- The pin stands on the crank of a switch's spring drive. It takes the spring's push through a flat guide, and pushes the contact crossbar round.
- Datum: the crank's face. The crank is 3 mm steel with a 6.1 mm hole; the pin is fixed there for good.
- Spring guide: 3 mm thick, 8.2 mm hole, turns freely next to the crank and must not wander off toward the crossbar. It needs 0.3 mm of play on each side.
- Crossbar plate: from 6 to 14 mm off the crank. The pin strikes its flanks.
- Spring force: 110 to 220 N. Worst push on the crossbar, when a hand forces stuck contacts: about 310 N.
- Greased, indoors, with a blow at each switching. 2,000 a year.

Guide and crossbar share one pin, so the pin itself has to keep them apart. A collar 11 mm across, from 3.6 to 4.8 mm off the crank, holds the guide in a 3.6 mm space: 3 mm of steel and 0.3 mm of play on each side. It ends 1.2 mm short of the crossbar plate.

The pin is 8 mm across and 16 long, so it reaches 2 mm past the plate. A 6 mm tail goes through the crank and is upset to 9 mm behind it.

With 310 N at the plate's middle, 10 mm out, the 8 mm shank bends at 3,100 / 50 = 62 MPa. If the tail alone took that moment it would see 3,100 / 21.2 = 146 MPa.

Heading forms the shank, the thinner tail and the collar from one wire blank. C10C suits both that and the final upsetting. Zinc goes on before riveting.

The model, in build123d:

```python
"""Crank pin."""

from contextlib import contextmanager
from build123d import *

SHEET = 1.5
BRACKET_T = 2.5
LEVER_T = 3
PLAY = 0.3
PIN_D = 8
PIN_TAIL = 6
BUSH_BORE = 8
BUFFER_L = 24
PIN_COLLAR = (11, LEVER_T + 2 * PLAY, 4.8)  # across, from and to: it keeps the spring guide on the crank pin
POST_D = 10
RIVETS = {  # shoulder diameter and length, tail diameter, grip, head diameter
    "Drive pin": (PIN_D, 16, PIN_TAIL, LEVER_T, 0), "Lockout rivet": (POST_D, 8.5, PIN_TAIL, 2 * BRACKET_T, 0),
    "Slide rivet": (8, 7.5, 5, LEVER_T, 13), "Crank rivet": (BUSH_BORE - 0.08, 9.3, 6, LEVER_T, 15), "Pivot rivet": (6, 5, 4, SHEET, 11),
    "Guide rivet": (6, 4.6, 4, BRACKET_T, 11), "Stop pin": (POST_D, BUFFER_L, 8, LEVER_T, 0), "Crank pin": (PIN_D, 16, PIN_TAIL, LEVER_T, 0)}
X, Y, Z = Vector(1, 0, 0), Vector(0, 1, 0), Vector(0, 0, 1)


@contextmanager
def layer(axis, start=-300, end=300, mode=Mode.ADD, draft=0):
    """A sketch square to the axis, in (y, z), (x, z) or (x, y), extruded from start to end."""
    with BuildSketch() as sketch:
        yield
    plane = Plane.YZ if axis == X else Plane.XZ if axis == Y else Plane.XY
    extrude(Pos(axis * start) * (plane * sketch.sketch), abs(end - start), axis * (1 if end > start else -1), taper=draft, mode=mode)


def make_rivet(name, upset=True):
    """A shoulder rivet or pin, its shoulder on z = 0; the tail is upset to 1.5 diameters."""
    d, length, tail, grip, head = RIVETS[name]
    steps = [(d, 0, length), PIN_COLLAR if name == "Crank pin" else (head, length, length + 0.3 * d)]
    steps += [(tail, 0, -grip), (1.5 * tail, -grip, -grip - 1.2)] if upset else [(tail, 0, -grip - 2.7)]
    with BuildPart() as rivet:
        for across, start, end in steps:
            if across:
                with layer(Z, start, end):
                    Circle(across / 2)
    return rivet.part


pin, lockout_rivet, slide_rivet, crank_rivet, pivot_rivet, guide_rivet, stop_pin, crank_pin = map(make_rivet, RIVETS)

result = crank_pin
```
